This is the lower half of a toy quadcopter's plug-in battery; a child pushes it up into the craft and pulls it out by hand. Datum: the floor under the craft, y toward the tail, mm.

It holds a cell of 7 x 20 x 31.5, whose last 4.5 is a thinner protection board, and a socket at (5.3, 16) with a base 4 wide, 6.2 long and 2.5 high, top at z 15.2. A lid closes it at z 15.2; cell plus squeezed cushion need 7.9 of height. The craft's cover, z 16.2 to 17, has openings at x ±11.2 to ±14.4, y -6 to -2, to hang from. Its guides leave 23 x 40.6, and only 17.6 of width behind y 15.8. The craft's motors hang to z 2.5; in a hard landing this part should reach the floor before they are pushed up 2 mm. Tools have no slides. 200,000 a year.

The latches must flex hundreds of times and the belly takes landings, so the tub is moulded in PP with 0.8 mm walls. It is 22.6 x 40.2 mm, necked to 17.2 mm at the rear to suit the guides.

Each latch is a leaf along the side, 1.5 mm thick at the rim, 10.8 mm deep and 16.7 mm long. Lying lengthwise it stays soft without adding height. Its barb passes the cover's opening and hooks 0.7 mm over the edge. A pinch of about 4 N, still to be measured, frees it. The finger ridges step outward toward the bottom, so the same pinch also pulls the module down.

Two runners reach z 4 and meet the floor once the motors have been pushed up 1.5 mm. They also stop the latches from being squeezed too far.

Inside, a low rib stops the cell at its shoulder, and two ribs carry the ends of the socket's base, with room for its leads between them.

The model, in build123d:

```python
"""Battery tub."""

import math
from build123d import *

DRAFT = 1
FINE_DRAFT = 0.6
WALL, INSIDE_R = 0.8, 0.3  # of the PP pieces
PLAY, LOOSE = 0.1, 0.3  # gaps on each side between moulded pieces
LEAD_IN = 0.3
TRAY_W = 38.6
TRAY_Z = 17
POWER_AT = (5.3, 16)
SOCKET_BASE_L, SOCKET_BASE_W, SOCKET_BASE_H = 6.2, 4, 2.5
CELL_L = 31.5
CELL_BOARD_L = 4.5
CELL_Y = -3.4
CELL_STOP_L, CELL_STOP_H = 12, 1.1
PACK_W, PACK_L, PACK_R, PACK_NECK_W, PACK_SHOULDER = 22.6, 40.2, 1.2, 17.2, 13.9
PACK_PLAN = [(PACK_W / 2, -PACK_L / 2), (PACK_W / 2, PACK_SHOULDER), (PACK_NECK_W / 2, PACK_SHOULDER), (PACK_NECK_W / 2, PACK_L / 2)]
PACK_Z, PACK_RIM = 6.5, 15.2
PACK_FLOOR = PACK_Z + WALL
SOCKET_SEAT = PACK_RIM - SOCKET_BASE_H
RUNNER_Z, RUNNER_Y = 4, -9  # in a hard landing the runners meet the floor before the side arms are bent far
LATCH_T, LATCH_GAP, LATCH_Z = 1.5, 1.5, 4.4
LATCH_ROOT, LATCH_TIP, LATCH_WEB = 11.2, -5.5, 1.5  # y of root and tip
LATCH_X = PACK_W / 2 + LATCH_GAP
BARB_W = 3
BARB_OUT = 0.8
BARB_RAMP = 2
BARB_Z = TRAY_Z + PLAY
GRIP_W, GRIP_STEPS, GRIP_STEP_H, GRIP_STEP_OUT = 7.5, 3, 1.6, 0.3  # ridges that the fingers pull on
GRIP_Y = LATCH_TIP + BARB_W + 2 * LOOSE + GRIP_W / 2
LIP_DRAFT = 5


def lean(height, angle=DRAFT):
    return height * math.tan(math.radians(angle))


def both_sides(half):
    """A closed outline from its left half."""
    return [*half, *[(-x, y) for x, y in reversed(half) if x]]


def block(width, length, z0, z1, draft=DRAFT, radius=0, at=(0, 0)):
    """A block of that size at z0 which narrows toward z1."""
    with BuildPart() as part:
        with BuildSketch(Plane.XY.offset(z0)):
            with Locations(at):
                RectangleRounded(width, length, radius) if radius else Rectangle(width, length)
        extrude(amount=z1 - z0, taper=draft)
    return part.part


def walled(half, radius, inset, z0, z1, draft):
    """A block that narrows toward z1; at z0 it lies so far inside an outline, which is given by its left half."""
    with BuildPart() as part:
        with BuildSketch(Plane.XY.offset(z0)) as plan:
            Polygon(*both_sides(half), align=None)
            fillet(plan.vertices(), radius)
            if inset:
                offset(amount=-inset)
        extrude(amount=z1 - z0, taper=draft)
    return part.part


def pocket(half, radius, z0, z1, draft):
    """The room of a shell that is open at z0, with round inside corners at its floor z1."""
    with BuildPart() as part:
        add(walled(half, radius, WALL, z0, z1, draft))
        fillet(part.edges().filter_by_position(Axis.Z, z1 - 0.01, z1 + 0.01), INSIDE_R)
    return part.part


def across(profile, width, plane=Plane.XZ):
    """A side profile, drawn out to both sides of its plane."""
    with BuildPart() as part:
        with BuildSketch(plane):
            Polygon(*profile, align=None)
        extrude(amount=width / 2, both=True)
    return part.part


def pair(shape):
    """A feature of the left side and its twin on the right."""
    return [shape, shape.mirror(Plane.YZ)]


def latch():
    """A leaf along the left side of the tub. Its barb stands on the cover, and the fingers that press it in also pull the module out."""
    slant, outer = lean(PACK_RIM - LATCH_Z, FINE_DRAFT), LATCH_X + LATCH_T
    side, end = PACK_W / 2 - WALL / 2, LATCH_ROOT + LATCH_WEB
    with BuildPart() as leaf:
        with BuildSketch(Plane.XY.offset(PACK_RIM)) as plan:
            Polygon((LATCH_X, LATCH_TIP), (outer, LATCH_TIP), (outer, end), (side, end), (side, LATCH_ROOT), (LATCH_X, LATCH_ROOT), align=None)
            root = plan.vertices().filter_by_position(Axis.Y, 0, PACK_L).sort_by(Axis.X)
            fillet(root[-1], LATCH_T)
            fillet(root[-2], 2 * INSIDE_R)
        extrude(amount=LATCH_Z - PACK_RIM, taper=FINE_DRAFT)
        tip = BARB_Z + LEAD_IN + BARB_RAMP
        barb = across([(LATCH_X, PACK_RIM), (outer, PACK_RIM), (outer, BARB_Z), (outer + BARB_OUT, BARB_Z), (outer + BARB_OUT, BARB_Z + LEAD_IN),
                       (outer - LATCH_T / 2 + PLAY, tip), (LATCH_X + slant, tip)], 2 * PACK_L)
        add(barb & block(TRAY_W, BARB_W, PACK_RIM, tip, FINE_DRAFT, at=(0, LATCH_TIP + BARB_W / 2)))
        steps = [(LATCH_X + LATCH_T / 2, LATCH_Z)]
        for k in range(GRIP_STEPS):
            x, z = outer + (GRIP_STEPS - k) * GRIP_STEP_OUT, LATCH_Z + k * GRIP_STEP_H
            steps += [(x, z), (x - lean(GRIP_STEP_H), z + GRIP_STEP_H)]
        top = steps[-1][1]
        add(across([*steps, (outer + lean(PACK_RIM - top), top), (outer, PACK_RIM), (steps[0][0], PACK_RIM)], 2 * PACK_L) & grip_band())
    return leaf.part


def grip_band():
    """The strip of the latches that bears the ridges; the half of the mould that lies above forms them."""
    return block(TRAY_W, GRIP_W, LATCH_Z, PACK_RIM, -FINE_DRAFT, at=(0, GRIP_Y))


with BuildPart() as tub:
    add(walled(PACK_PLAN, PACK_R, 0, PACK_RIM, PACK_Z, FINE_DRAFT))
    add(pair(latch()))
    # runners, which also stop the latches
    end, rise = LATCH_ROOT + LATCH_WEB - LOOSE, PACK_Z - RUNNER_Z
    side = across([(RUNNER_Y, PACK_FLOOR), (RUNNER_Y + rise, RUNNER_Z), (end - lean(rise, LIP_DRAFT), RUNNER_Z), (end, PACK_FLOOR)], TRAY_W, Plane.YZ)
    thick = WALL + 2 * PLAY
    middle = PACK_W / 2 - lean(PACK_RIM - PACK_FLOOR, FINE_DRAFT) - thick / 2
    add(pair(side & block(thick, PACK_L, PACK_FLOOR, RUNNER_Z, FINE_DRAFT, at=(middle, 0))))
    add(pocket(PACK_PLAN, PACK_R, PACK_RIM, PACK_FLOOR, FINE_DRAFT), mode=Mode.SUBTRACT)
    # stop for the shoulder of the cell
    pouch = CELL_Y + CELL_L / 2 - CELL_BOARD_L
    add(block(CELL_STOP_L, WALL, PACK_FLOOR, PACK_FLOOR + CELL_STOP_H, at=(0, pouch + LOOSE + WALL / 2)))
    # two ribs carry the ends of the socket's base, with its solder cups and their leads free between them
    left, right = POWER_AT[0] - SOCKET_BASE_W / 2 + WALL, PACK_NECK_W / 2 - WALL / 2
    front, back, rear = POWER_AT[1] - SOCKET_BASE_L / 2, POWER_AT[1] + SOCKET_BASE_L / 2 - WALL, PACK_L / 2 - WALL / 2
    add(block(right - left, WALL + PLAY, PACK_FLOOR, SOCKET_SEAT, FINE_DRAFT, at=((left + right) / 2, front + LOOSE)))
    add(block(WALL + PLAY, rear - back, PACK_FLOOR, SOCKET_SEAT, FINE_DRAFT, at=(POWER_AT[0], (back + rear) / 2)))

result = tub.part
```
